Design the lower half of a drone's plug-in battery case. Datum in mm: centreline x 0, y rearward, z up.

It holds a pouch cell of 28 x 50 x 10, its long edges rounded by 2, from y −0.2 to 49.8, and ahead of it a charging board of 27.6 x 18.4 x 0.8 with its underside at z 18.1. The board's two-pole socket, 8.8 wide, faces forward, and its USB-C inlet faces +x at y −11.

An ABS lid meets the tray at z 22.7 on an outline of 30.6 x 73.5. The bay is 31 wide with its floor at z 15.7, and its lower corners are filled by 1.5 bevels. The pack slides in from the tail, which ends at y 44.5, and stops at y −21.5. The bay's floor is open, 10.8 wide, from y 17.5 to a bar that holds the pack, with its front face at y 41.7 and its top at z 11.6. One thumb must free it.

The cell must stay enclosed. 100,000 a year.

The cell must stay enclosed, so I keep the floor closed and hang the latch outside it. The latch is a tongue 10 mm wide, 1.7 mm thick and 26 mm long, with a barb that drops just ahead of the drone's bar, 0.8 mm below its top. Pressed up near its ribbed tip, it needs about 3 N to clear, and its root then sees 15 MPa, against about 40 for ABS.

Walls are 0.95 mm, because cell and bay leave little more. The floor's edges are bevelled by 1.4 mm and lie 0.2 mm inside the bay's bevels, so the pack can't go in upside down. Ledges carry the board at z 18.1, and a 1 mm bulkhead keeps the cell from sliding into it. The mouths for socket and inlet are open at the rim, so the core forms them. Only the gap over the latch needs a slide, from the tail. Short ribs on the flanks behind the drone's tail give the fingers a grip. ABS also welds to the lid.

The part in FreeCAD (millimetres):

```python
"""Battery tray. A closed tub. The latch lies outside it: the thumb presses its ribbed tip up against the floor, which lifts the barb over the keeper."""

import math
import FreeCAD as App
import Part
from FreeCAD import Vector

WALL = 1.2
PLAY = 0.1
BELLY = 14.5
TAIL_Y = 44.5
FLOOR = BELLY + WALL
PACK_W = 30.6
PACK_FRONT = -21.5
PACK_END = 52.0
PACK_LOW = FLOOR + PLAY
PACK_SPLIT = 22.7
PACK_WALL = 0.95
PACK_BEVEL = 1.4
PACK_FLOOR = PACK_LOW + PACK_WALL
CELL_SIZE, CELL_Y = (28, 50, 10), 24.8  # 1.5 is left above it for swelling
CELL_FRONT = CELL_Y - CELL_SIZE[1] / 2
LATCH_ROOT, LATCH_Y, LATCH_TIP, LATCH_GAPS = 25.0, 41.4, 51.0, (1.2, 2.7)
LATCH_W = 10.0
LATCH_THICK = 1.7
LATCH_BARB = 0.8
KEEPER_END = TAIL_Y - 0.3
PACK_BOARD_Z = 18.1
USB_Y = -11.0


def oblong(x0, x1, y0, y1, z, inset=0.0, r=0.0):
    """The wire round a rectangle with corner radius r, moved inward by inset, at height z."""
    x0, x1, y0, y1 = x0 + inset, x1 - inset, y0 + inset, y1 - inset
    if not r:
        return Part.makePolygon([Vector(x0, y0, z), Vector(x1, y0, z), Vector(x1, y1, z), Vector(x0, y1, z), Vector(x0, y0, z)])
    r = max(r - inset, 0.2)
    m = r * (1 - math.sqrt(0.5))
    edges = [
        Part.Arc(Vector(x0, y0 + r, z), Vector(x0 + m, y0 + m, z), Vector(x0 + r, y0, z)),
        Part.LineSegment(Vector(x0 + r, y0, z), Vector(x1 - r, y0, z)),
        Part.Arc(Vector(x1 - r, y0, z), Vector(x1 - m, y0 + m, z), Vector(x1, y0 + r, z)),
        Part.LineSegment(Vector(x1, y0 + r, z), Vector(x1, y1 - r, z)),
        Part.Arc(Vector(x1, y1 - r, z), Vector(x1 - m, y1 - m, z), Vector(x1 - r, y1, z)),
        Part.LineSegment(Vector(x1 - r, y1, z), Vector(x0 + r, y1, z)),
        Part.Arc(Vector(x0 + r, y1, z), Vector(x0 + m, y1 - m, z), Vector(x0, y1 - r, z)),
        Part.LineSegment(Vector(x0, y1 - r, z), Vector(x0, y0 + r, z)),
    ]
    return Part.Wire([edge.toShape() for edge in edges])


def slope(height, draft):
    return abs(height) * math.tan(math.radians(draft))


def prism(points, x0, x1):
    """The side profile through points (y, z), from x0 to x1."""
    corners = [Vector(x0, y, z) for y, z in points]
    return Part.Face(Part.makePolygon(corners + corners[:1])).extrude(Vector(x1 - x0, 0, 0))


def block(x0, x1, y0, y1, z0, z1, draft):
    """The rectangle at z0, narrowing toward z1 by the draft."""
    return Part.makeLoft([oblong(x0, x1, y0, y1, z0), oblong(x0, x1, y0, y1, z1, slope(z1 - z0, draft))], True, True)


def latch_top(y):
    """The height of the tongue's upper face."""
    return PACK_LOW - LATCH_GAPS[0] - (LATCH_GAPS[1] - LATCH_GAPS[0]) * (y - LATCH_ROOT) / (LATCH_TIP - LATCH_ROOT)


KEEPER_TOP = round(latch_top(KEEPER_END) - LATCH_THICK - 0.15, 2)  # the bar under the belly that the latch catches on


def pack_tub(wall=0.0):
    """The tray as a full body, bevelled all round its floor; with wall, the room inside."""
    side = slope(PACK_SPLIT - PACK_LOW - PACK_BEVEL, 1)
    levels = [(PACK_LOW + wall, side + PACK_BEVEL + 0.42 * wall), (PACK_LOW + PACK_BEVEL + 0.42 * wall, side + wall), (PACK_SPLIT, wall)]
    return Part.makeLoft([oblong(-PACK_W / 2, PACK_W / 2, PACK_FRONT, PACK_END, z, inset, 1.5) for z, inset in levels], True, True)


def pack_mouths():
    """For the contacts and for the USB-C inlet."""
    low = PACK_BOARD_Z + 0.6
    return [block(-4.6, 4.6, PACK_FRONT - 2, PACK_FRONT + 2, low, 25, -0.6), block(13.9, 17, USB_Y - 4.7, USB_Y + 4.7, low, 25, -0.6)]


def latch_gap():
    """The room between tongue and floor, which widens toward the tail."""
    return prism([(LATCH_ROOT, PACK_LOW - 0.25), (LATCH_ROOT, latch_top(LATCH_ROOT)), (LATCH_TIP, latch_top(LATCH_TIP)), (LATCH_TIP, PACK_LOW - 0.25 + slope(LATCH_TIP - LATCH_ROOT, 0.55))], -LATCH_W / 2, LATCH_W / 2)


def under(y):
    return (y, latch_top(y) - LATCH_THICK)


barb, inner = KEEPER_TOP - LATCH_BARB, PACK_W / 2 - PACK_WALL
ribs = [p for y in (LATCH_TIP - 4.8, LATCH_TIP - 3, LATCH_TIP - 1.2) for p in (under(y), (y + 0.1, barb - 0.6), (y + 1.1, barb - 0.6), under(y + 1.2))]
tongue = [(LATCH_ROOT - 7, PACK_LOW), under(LATCH_ROOT - 1), under(LATCH_Y - 3.6), (LATCH_Y - 0.8, barb), (LATCH_Y, barb), under(LATCH_Y), *ribs, (LATCH_TIP, PACK_LOW + 0.8), (LATCH_ROOT - 7, PACK_LOW + 0.8)]

tray = pack_tub().fuse(prism(tongue, -LATCH_W / 2, LATCH_W / 2))
tray = tray.cut(pack_tub(PACK_WALL)).cut(latch_gap())

# Ledges under the board, and the bulkhead that stops the cell; its top enters the lid, and the cell's tabs pass over it
ledge_low = PACK_FLOOR - 0.1
ledge = Part.makeBox(inner - 12.4, CELL_FRONT - 1 - (PACK_FRONT + 0.9), PACK_BOARD_Z - ledge_low, Vector(12.4, PACK_FRONT + 0.9, ledge_low))
ledge = ledge.common(pack_tub(0.3))
bulkhead = block(-inner - 0.3, inner + 0.3, CELL_FRONT - 1.25, CELL_FRONT - 0.25, PACK_SPLIT, PACK_FLOOR - 0.1, -0.6).common(pack_tub(0.3))
bulkhead_top = block(0.1 - inner, inner - 0.1, CELL_FRONT - 1.25, CELL_FRONT - 0.25, PACK_SPLIT, PACK_SPLIT + 1.3, 3)
tray = tray.multiFuse([ledge, ledge.mirror(Vector(0, 0, 0), Vector(1, 0, 0))]).removeSplitter()
tray = tray.multiFuse([bulkhead, bulkhead_top]).removeSplitter()

for mouth in pack_mouths():
    tray = tray.cut(mouth)

# grip ribs
grip = block(-0.4, 0.4, -0.5, 0.5, PACK_SPLIT, PACK_LOW + 2, 1)
grips = [grip.translated(Vector(x, TAIL_Y + 3.3 + y, 0)) for x in (-PACK_W / 2, PACK_W / 2) for y in (-1.9, 0, 1.9)]
tray = tray.multiFuse(grips).removeSplitter()

result = tray
Part.show(result)
```
